Dust and oil mist must be kept off the encoder at the rear of a small servo motor. This part closes that end.

Datum: the gasket's outer face, positive away from the motor.
- Motor end: octagon, 60 mm across flats, with four M2.5 threads on 27 mm radius in the middle of alternate sides. A round spigot, 43.7 mm across, stands 1.2 mm past the datum.
- Encoder: 41 mm across, up to +16 mm. On the socket's side its mount has a gap 26 mm wide, where only the round board, 38 mm across, is in the way of stem and nut. Some 60 mm of spare lead must coil up beside and above the encoder.
- Signal socket: M8 × 0.5 with a 3.5 mm stem and a 1.5 mm nut. It leaves sideways, over one of the sides without a screw, 18 mm above the datum.

Nothing may stand higher than 30 mm, as other covers lie beyond. The motor runs hot, and the part gets knocked in service. Three per robot make 1,800 a year.

At 1,800 a year a mould pays for itself. Glass-filled PBT stands the motor's heat and oil, and the V0 grade resists fire.

The cap is an octagonal cup, 48 mm across flats and 27 mm high, on a flat rim that follows the motor's 60 mm octagon. The rim presses the gasket all round and has four 2.9 mm holes for the screws. The cup is 44 mm across inside, so it finds its place on the 43.7 mm spigot, and its 25 mm of inner height leaves about 9 mm over the encoder for the lead.

Walls are 2 mm throughout so that the part cools evenly. The sides have 1° of draft, the top edge is rounded by 3.5 mm, and the corner between cup and rim by 1 mm.

The socket's hole, 8.25 mm, lies across the mould's opening direction. It is drilled afterwards, which saves a slide. Wall and nut together take up the 3.5 mm stem.

CAD program (CadQuery, mm):

```python
"""Small encoder cap."""

from math import cos, pi, radians, sin, tan
import cadquery as cq

CLEAR = {2: 2.4, 2.5: 2.9, 3: 3.4, 4: 4.5, 5: 5.5, 6: 6.6, 8: 9, 10: 11, 12: 13.5, 16: 20}

body = 60  # across the flats of the octagon
cap = 27
cap_flats = 48
cap_wall = 2
cap_screw = 2.5, 27, 4  # screw, radius, their number
signal = 18  # height of the signal socket on the cap, clear of the encoder board

CAP_DRAFT, CAP_EDGE = 1, 3.5
ROOT_SHARE = 0.5  # the mouldings' inside corners are rounded with half their wall
ENCODER_SOCKET = (8, 0.5)


def octagon(flats, radius):
    return cq.Sketch().regularPolygon(flats / 2 / cos(pi / 8), 8, 22.5).vertices().fillet(radius)


def drafted(sketch, bottom, top, radius=0):
    """A moulded block from a level face up to top, with its upper edges rounded."""
    block = cq.Workplane("XY", origin=(0, 0, bottom)).placeSketch(sketch).extrude(top - bottom, taper=CAP_DRAFT)
    return block.faces(">Z").edges().fillet(radius) if radius else block


root = ROOT_SHARE * cap_wall

# Outside: the hood on its flange, with a fillet where they meet
flange = drafted(octagon(body, 2), 0, cap_wall)
outside = drafted(octagon(cap_flats, 5), 0, cap, CAP_EDGE).union(flange)
outside = (
    outside.edges()
    .filter(lambda e: abs(e.Center().z - cap_wall) < 0.01 and cq.Vector(e.Center().x, e.Center().y, 0).Length < 27)
    .fillet(root)
)

# Room for the encoder
room = drafted(octagon(cap_flats - 2 * cap_wall, 5 - cap_wall), -1, cap - cap_wall, max(CAP_EDGE - cap_wall, root))

# Screw holes in the flange
screw, screw_radius, screws = cap_screw
holes = cq.Workplane("XY").polarArray(screw_radius, 45, 360, screws).circle(CLEAR[screw] / 2).extrude(cap_wall)

# Signal socket, square to the drafted wall
slope = radians(CAP_DRAFT)
socket_face = cq.Plane(
    origin=(cap_flats / 2 - signal * tan(slope), 0, signal),
    xDir=(sin(slope), 0, -cos(slope)),
    normal=(cos(slope), 0, sin(slope)),
)
socket = cq.Workplane(socket_face).circle((ENCODER_SOCKET[0] + 0.25) / 2).extrude(-(cap_wall + 0.5))

result = outside.cut(room).cut(holes).cut(socket)
```
